Design the upright on which a mobile robot's sprung wheel carrier slides; each carrier runs on two, so 4,000 are needed a year. Heights are from the top of the 5 mm floor plate. The plate has an 8 mm reamed hole for one upright of each pair and an 8.5 mm hole for the other, and is open below for 25 mm. A ball bush of 12 mm bore travels between 3 and 94 mm and brings up to 250 N of side load. A coil spring pushes a washer of 13 mm bore upward with up to 82 N; the washer's top face must stop at 143.5 mm, so that the deck can go on unloaded. The 3 mm deck rests at 155 mm and is held by an M6 x 12 screw from above. The air is damp at times.

Ball bushes need a hard, ground track, so I start from 12 mm hardened shaft and only turn its ends. Plain shaft steel has no protection against the damp air, and rust would pit the track, so the stock is hard-chromed shaft, 12 mm h6 over the chrome. The turned ends lose their chrome and get a film of grease. Treating 250 N as if it acted at mid-span gives 250 × 155 / 4 = 9.7 N m, or 57 MPa in the 12 mm section.

Below, a 7.96 mm pilot, 4.5 mm long, centres the guide in the reamed hole and ends short of the plate's underside, so the shoulder seats. An M6 stud reaches 16 mm below the shoulder, for a washer and locknut.

A groove 10 mm in diameter and 1.25 mm wide starts at 143.5 mm. A standard clip in it stops the washer, and the deck bears no spring force. The top is tapped M6, 15 mm deep, where the screw enters 9 mm. That leaves 2 mm of wall under the groove. Two flats, 10 mm across and 6 mm high, let a spanner hold the guide while its nut is tightened.

The model, in CadQuery:

```python
"""Guide. A spanner holds it by the flats, and a clip in the groove keeps the spring, so the deck bears no preload."""

import math
import cadquery as cq

WASHER = {4: (9, 4.3, 0.8), 6: (12, 6.4, 1.6), 12: (24, 13, 2.5)}  # ISO 7089: outside, bore, thickness
FLOOR_T = 5
FLOOR_Z = 74
DECK_Z = 234
FLOOR_TOP = FLOOR_Z + FLOOR_T
WHEEL_D = 170
AXLE_Z = WHEEL_D / 2
AXLE_FLATS = 14
CARRIER_H = 70
SEAT_DEPTH = 4.5
CARRIER_Z = AXLE_Z + AXLE_FLATS / 2
GUIDE_D = 12  # hardened and hard-chromed shaft, h6 over the chrome
GUIDE_PILOT = (8, 4.5)
GUIDE_STUD = 16
GUIDE_FLATS = (10, 6)
CLIP_GROOVE = (10, 1.25)
SPRING_L = 60
SPRING_Z = CARRIER_Z + CARRIER_H - SEAT_DEPTH + WASHER[12][2]
KEEPER_Z = SPRING_Z + SPRING_L


def tan(degrees):
    return math.tan(math.radians(degrees))


def corners(x, y, about=(0, 0)):
    return [(about[0] + i * x, about[1] + j * y) for i, j in ((1, 1), (1, -1), (-1, -1), (-1, 1))]


def turned(points):
    """Revolves an outline of (radius, z) about z."""
    return cq.Workplane("XZ").polyline(points).close().revolve(360, (0, 0), (0, 1))


def tapped_depth(d):
    return 2.5 * d


def blind_thread(d, mouth, way):
    """A tapped hole in the end of a turned piece, with the deeper hole of its tap drill."""
    core, deep = d * 5 / 12, tapped_depth(d)
    return turned([
        (0, mouth),
        (d / 2, mouth),
        (d / 2, mouth + way * deep),
        (core, mouth + way * deep),
        (core, mouth + way * (deep + 3)),
        (0, mouth + way * (deep + 3 + core * tan(31))),
    ])


GUIDE_L, GROOVE_Z = DECK_Z - FLOOR_TOP, KEEPER_Z + WASHER[12][2] - FLOOR_TOP


def guide_line():
    """The guide's outside from its M6 stud up; z = 0 stands on the floor plate."""
    r, pilot, deep = GUIDE_D / 2, GUIDE_PILOT[0] / 2 - 0.02, GUIDE_PILOT[1]
    return [(2.3, -GUIDE_STUD), (3, 0.7 - GUIDE_STUD), (3, -deep), (pilot - 0.4, -deep), (pilot, 0.4 - deep), (pilot, 0), (r - 0.3, 0), (r, 0.8), (r, GUIDE_L - 0.5), (r - 0.5, GUIDE_L)]


across, high = GUIDE_FLATS
flats = (
    cq.Workplane("XY", origin=(0, 0, GUIDE_L - high))
    .pushPoints([(0, s * (across / 2 + 1)) for s in (1, -1)])
    .rect(GUIDE_D, 2)
    .extrude(high)
)

result = (
    turned([(0, -GUIDE_STUD), *guide_line(), (0, GUIDE_L)])
    .cut(turned(corners(0.5, 1, (2.8, -GUIDE_PILOT[1] - 1))))  # thread relief
    .cut(turned(corners(1, CLIP_GROOVE[1] / 2, (CLIP_GROOVE[0] / 2 + 1, GROOVE_Z + CLIP_GROOVE[1] / 2))))
    .cut(flats)
    .cut(blind_thread(6, GUIDE_L, -1))
)
```
